Operators raise a 6.2 kg coating head by hand on this sliding half of its mount, of which 150 are needed a year. Measured from the lower of two M8 threads in the head's flat, 66 mm wide back, the other M8 is 50 mm above, and 5 mm dowels stand 6 mm proud at 16.2 mm below and 70.8 mm above, all on the centre line. The part runs in a fixed slot with 60° flanks, 53.4 mm wide at its mouth, 12 mm deep and 85 mm long, whose right side holds a loose strip, 5 mm wide with parallel faces, pressed by two hand levers with 5 kN; the slot body is 100 mm wide with its top at 66.8 mm when the head is lowest, and a fixed 4 mm screw from the left, 29.8 mm up and 8 mm behind the slot's mouth, its tip 25 mm from the centre line, must end an upward travel of 20 mm, under loads of up to 125 N.

Both flanks must be parallel along the whole length, so they are milled from one zero in a single piece of 6061. A hard-anodised coat sealed with PTFE lets them slide without grease. The plate is 6 mm thick and the dovetail adds 11.5 mm, 48 mm wide at its neck. Together they are thick enough to sink the M8 heads 8.5 mm, out of the slot's way.

One dowel fits a round hole. The other fits a slot that points at the first, so small errors in their distance don't jam. Two ears reach 47 mm from the centre and carry M4 stop screws, which rest on the slot body when the head is lowest and hold it there if the levers are opened. A raised head first drops by up to 20 mm, so a hand must hold it before the levers are opened, with fingers clear of the gap under the ears. A notch in the left edge, 24.5 mm high, lets the fixed screw pass for 20 mm and then catches it. The lower ends of the flanks taper over 6 mm and the rear edge is chamfered, to find the slot from above.

The model, in build123d:

```python
"""Slide plate. Its origin is on the centre line, in the face against the head, at the plate's lower end, 25.2 mm below the lower M8.
Seen from the head, x runs to the right, y into the slot and z up. The heights among the constants count from the head's nozzle tip, 204 mm below the origin."""

import math
from build123d import *

LEAD = 0.5  # lead-in chamfer
CLEAR = {2.5: 2.9, 3: 3.4, 4: 4.5, 5: 5.5, 6: 6.6, 8: 9}
SINK_D = {3: 6, 4: 8, 5: 10, 6: 11, 8: 15}
DOWEL_SLACK, DOWEL_PLAY = 0.8, 0.02  # the slot for a second dowel is so much longer than wide, and so much wider than the dowel
HOUSING_W = 66
M8_Z = (229.2, 279.2)  # the two threads in the head's back, M8 x 20
SLIDE_PIN, SLIDE_PIN_L, SLIDE_PINS = 5, 12, [(0, 213), (0, 300)]  # x and z
SLIDE_T, SLIDE_Z, SLIDE_TOP, EAR_Z, EAR_X, EAR_TIP, STOP_X, SLIDE_SINK = 6, 204, 316, 298, 47, 5, 40, 8.5
TAIL_X = 24
TAIL_W = 60
TAIL_H = 11.5
TAIL_ANGLE = 60
TAIL_SLOPE = 1 / math.tan(math.radians(TAIL_ANGLE))
ENTRY_L, ENTRY_ANGLE, ENTRY_CHAMFER = 6, 20, 2  # lead-ins at the tail's lower end: the flanks' taper and the rear chamfer
TRAVEL = 20
LIMIT_Z = 259
LIMIT_X = -22.5
LIMIT_NOTCH = 6
UNDER = (Align.CENTER, Align.CENTER, Align.MAX)


def facing(way, *points):
    """Places on a face that looks along `way`."""
    return Locations(*[Location(Plane(p, z_dir=way)) for p in points])


def drill(d, depth):
    Cylinder(d / 2, depth, align=UNDER, mode=Mode.SUBTRACT)


def ream(d, depth):
    """A blind dowel hole with its core hole."""
    drill(d, depth)
    drill(d - 0.2, depth + 1)


def dowel_slot(d, pins, base=0):
    """Round the second of two dowels, in line with the first: it clocks the piece whatever their distance comes to."""
    (u0, v0), (u1, v1) = pins
    with BuildSketch() as slot:
        with Locations((u1, v1 - base)):
            SlotCenterToCenter(DOWEL_SLACK, d + DOWEL_PLAY, math.degrees(math.atan2(v1 - v0, u1 - u0)))
    return slot.sketch


def counterbore(size, sink, depth):
    drill(SINK_D[size], sink)
    drill(CLEAR[size], depth)


def dovetail(left, right, deep):
    """Its mouth lies on the x axis; it widens toward +y."""
    with BuildSketch() as section:
        Polygon((left, 0), (right, 0), (right + deep * TAIL_SLOPE, deep), (left - deep * TAIL_SLOPE, deep), align=None)
    return section.sketch


def entry(x, y, z, side):
    """The place of a dovetail flank's lead-in: through (x, y, z), leaning toward `side` as it goes down."""
    return Pos(x, y, z) * Rot(0, -side * ENTRY_ANGLE, 0)


TAIL_ENTRIES = {side: entry(side * TAIL_X, SLIDE_T, ENTRY_L, -side) for side in (-1, 1)}


def slide_outline():
    """Seen from the front, y counting up from its lower end."""
    ear, top = EAR_Z - SLIDE_Z, SLIDE_TOP - SLIDE_Z
    right = [(HOUSING_W / 2, 0), (HOUSING_W / 2, 2 * ear - top), (EAR_X, ear - EAR_TIP), (EAR_X, ear + EAR_TIP), (HOUSING_W / 2, top)]
    with BuildSketch() as outline:
        Polygon(*right, *[(-x, z) for x, z in right[::-1]], align=None)
        fillet(outline.vertices().filter_by(lambda v: abs(v.Y - right[1][1]) < 0.01), 9)
    return outline.sketch


def limit_notch():
    """In the dovetail's left edge, seen like the slide's outline."""
    with BuildSketch() as notch:
        with Locations((LIMIT_X, LIMIT_Z - TRAVEL - 2 - SLIDE_Z)):
            RectangleRounded(16, TRAVEL + 4.5, 2.5, align=(Align.MAX, Align.MIN))
    return notch.sketch


with BuildPart() as slide:
    extrude(Plane.XZ * slide_outline(), SLIDE_T, dir=(0, 1, 0))
    with BuildSketch():
        add(Pos(0, SLIDE_T) * dovetail(-TAIL_X, TAIL_X, TAIL_H))
        Rectangle(TAIL_W, TAIL_W, mode=Mode.INTERSECT)
    extrude(amount=SLIDE_TOP - SLIDE_Z)
    chamfer(slide.edges().group_by(Axis.Y)[-1].sort_by(Axis.Z)[0], ENTRY_CHAMFER)
    for side, place in TAIL_ENTRIES.items():
        with BuildSketch(Plane(place)):
            Polygon((0, 0), (side * TAIL_H, 0), (side * TAIL_H, TAIL_H), (side * TAIL_H * TAIL_SLOPE, TAIL_H), align=None)
        extrude(amount=3 * ENTRY_L, both=True, mode=Mode.SUBTRACT)
    extrude(Plane.XZ.offset(-SLIDE_T - TAIL_H) * limit_notch(), LIMIT_NOTCH, dir=(0, -1, 0), mode=Mode.SUBTRACT)
    with facing((0, 1, 0), *[(0, SLIDE_T + TAIL_H, z - SLIDE_Z) for z in M8_Z]):
        counterbore(8, SLIDE_SINK, SLIDE_T + TAIL_H)
    with facing((0, 1, 0), *[(side * STOP_X, SLIDE_T, EAR_Z - SLIDE_Z) for side in (-1, 1)]):
        drill(4, SLIDE_T)
    with facing((0, -1, 0), (SLIDE_PINS[0][0], 0, SLIDE_PINS[0][1] - SLIDE_Z)):
        ream(SLIDE_PIN, SLIDE_PIN_L / 2 + LEAD)
    extrude(Plane.XZ * dowel_slot(SLIDE_PIN, SLIDE_PINS, SLIDE_Z), SLIDE_PIN_L / 2 + LEAD, dir=(0, 1, 0), mode=Mode.SUBTRACT)

result = slide.part
```
